Between a spraying drone's tank and its front canopy lies an open bay with the power board; this part covers it and fills the gaps that would show at both sides. Datum: x forward from the rotors' centre, y from the middle plane, z from the tops of two beams at y = 79 to 95 on each side. Cross members close the bay at x = 130 to 140 and 261 to 271. M5 threads in the beams' tops lie at y = ±87, x = 150 and 234. The tank ends at x = 239. Within y = ±92 it leaves 9 mm of height as far forward as x = 196, and more ahead of that; further out its underside climbs from x = 78, z = 5 to x = 196, z = 85, and the canopy's edge falls from x = 186, z = 74 to x = 220, z = 39. Liquid spilt in filling must not run forward into the electronics. It carries no load; 3,000 are needed yearly.

With no load to carry, this is a thin cover, and at 3,000 a year it is moulded in one piece in PC-ABS with 2 mm walls.

A flat plate from x = 130 to 272 lies on beams and cross members and closes the bay on all four sides. Being 2 mm thick, it leaves 7 mm under the tank. Four M5 screws in the beams hold it, so the power board can be reached once tank and canopy are off.

Along the front edge a lip stands 8 mm above the plate. Spilt liquid meets it and runs off to the sides.

Tank and canopy leave a three-cornered gap at each side. Two hollow wings fill it, rising to z = 72. Their upper faces follow the tank's slope and the canopy's edge with a few millimetres of air, so that the tank can be lifted without rubbing. The wings are open underneath and leave the mould in the same direction as the plate.

The model, in build123d:

```python
"""Saddle. The lid of the centre bay, with the two dark wings between tank and canopy. Here the beams' tops lie at z = 290."""

import functools
import math
from build123d import *

def tan(degrees):
    return math.tan(math.radians(degrees))


def both_sides(points):
    """Each point and its mirror image in y."""
    return [(p[0], s * p[1], *p[2:]) for p in points for s in ((1, -1) if p[1] else (1,))]


def closed(half):
    """An outline from its half on +y."""
    return [*half, *((p[0], -p[1], *p[2:]) for p in reversed(half) if p[1])]


def oblong(x0, x1, y0, y1, *radius):
    return [(x0, y0, *radius), (x1, y0, *radius), (x1, y1, *radius), (x0, y1, *radius)]


def side_view(*corners):
    """Facets square to the middle plane, through a chain of corners (x, z)."""
    return tuple(((x, 50, z), (x, -50, z), (x1, 0, z1)) for (x, z), (x1, z1) in zip(corners, corners[1:]))


ARM_Z = 255
DRAFT = 1
WALL = 2  # moulded covers
CLEAR = {2.5: 2.9, 3: 3.4, 4: 4.5, 5: 5.5, 6: 6.6}  # ISO 273 medium clearance holes
SADDLE_WING = (*side_view((52, 270), (184, 363), (217, 326), (220, 270), (52, 270)), ((80, 151, 290), (214, 146, 326), (80, 152, 270)),
               ((84, 150, 294), (214, 146, 326), (184, 121, 363)), ((60, 97, 270), (220, 97, 270), (184, 100, 363))), 4
SADDLE_PLAN = closed([(130, 106), (208, 106), (226, 94), (272, 94)])
SADDLE_LIP, SADDLE_SCREWS = 10, both_sides([(150, 87), (234, 87)])
BEAM_H = 70
BEAM_TOP = ARM_Z + BEAM_H / 2


def outline(points):
    """A face with these corners; a third number rounds that corner."""
    with BuildSketch() as face:
        turn = sum(p[0] * q[1] - q[0] * p[1] for p, q in zip(points, [*points[1:], points[0]]))
        Polygon(*[p[:2] for p in (points if turn > 0 else points[::-1])], align=None)
        for x, y, radius in (p for p in points if len(p) > 2):
            fillet(face.vertices().sort_by_distance((x, y, 0))[0], radius)
    return face.sketch


def inset(points, by):
    """The corners of an outline whose sides are moved inward."""
    corners = [Vector(*p[:2]) for p in points]
    hand = math.copysign(1, sum(p.cross(q).Z for p, q in zip(corners, corners[1:] + corners[:1])))
    out = []
    for k, p in enumerate(corners):
        a, b = (p - corners[k - 1]).normalized(), (corners[(k + 1) % len(corners)] - p).normalized()
        q = p + Vector(-a.Y - b.Y, a.X + b.X) * (hand * by / (1 + a.dot(b)))
        out.append((q.X, q.Y, *(max(r - by * math.copysign(1, hand * a.cross(b).Z), 0.5) for r in points[k][2:])))
    return out


def turned(profile, at=Plane.XY):
    """A solid of revolution about z through the corners (radius, z)."""
    with BuildPart() as part:
        with BuildSketch(Plane.XZ):
            add(outline(profile))
        revolve(axis=Axis.Z)
    return part.part.moved(at.location)


def peg(diameter, root, tip, draft=DRAFT, at=Plane.XY):
    """A round boss or core pin along z that narrows from root to tip."""
    return turned([(0, root), (diameter / 2, root), (diameter / 2 - abs(tip - root) * tan(draft), tip), (0, tip)], at)


def rod(diameter, start, end, at=Plane.XY):
    return peg(diameter, start, end, 0, at)


def slab(points, root, tip, draft=0, at=Plane.XY):
    """An outline drawn out along z from root to tip, narrowing by its draft."""
    with BuildPart() as part:
        with BuildSketch(Plane.XY.offset(root)):
            add(outline(points))
        if draft:
            with BuildSketch(Plane.XY.offset(tip)):
                add(outline(inset(points, abs(tip - root) * tan(draft))))
            loft(ruled=True)
        else:
            extrude(amount=tip - root)
    return part.part.moved(at.location)


@functools.cache
def faceted(facets, radius, wall=0, y_inside=0):
    """A body of flat facets, each through three points, with round edges; with a wall, its inside."""
    if not y_inside:  # it lies on both sides of the middle
        facets += tuple(tuple((x, -y, z) for x, y, z in facet) for facet in facets if facet[0][1] != -facet[1][1])
    middle = sum((Vector(p) for facet in facets for p in facet), Vector()) / (3 * len(facets))
    middle.Y = y_inside
    with BuildPart() as part:
        with Locations(middle):
            Box(900, 900, 900)
        for a, b, c in ((Vector(p) for p in facet) for facet in facets):
            inward = (b - a).cross(c - a).normalized()
            inward *= math.copysign(1, inward.dot(middle - a))
            split(bisect_by=Plane(a + inward * radius, z_dir=inward))
    return part.part.solid().offset_3d(None, radius - wall, kind=Kind.ARC)


ACROSS = Plane.XZ  # sketches in (x, z); its normal is -y, toward the right side

with BuildPart() as saddle:
    add(slab(SADDLE_PLAN, BEAM_TOP, BEAM_TOP + WALL))
    x, y = max(SADDLE_PLAN)
    add(slab(oblong(x - WALL - 0.5, x - 0.5, 0.5 - y, y - 0.5), BEAM_TOP, BEAM_TOP + SADDLE_LIP, DRAFT))  # spills run off to the sides, not into the nose
    for wall, mode in ((0, Mode.ADD), (WALL, Mode.SUBTRACT)):
        wing = faceted(*SADDLE_WING, wall, 115)
        add([wing, wing.mirror(ACROSS)], mode=mode)
    split(bisect_by=Plane.XY.offset(BEAM_TOP))
    with Locations(*SADDLE_SCREWS):
        add(rod(CLEAR[5], BEAM_TOP, BEAM_TOP + WALL), mode=Mode.SUBTRACT)

result = saddle.part
```
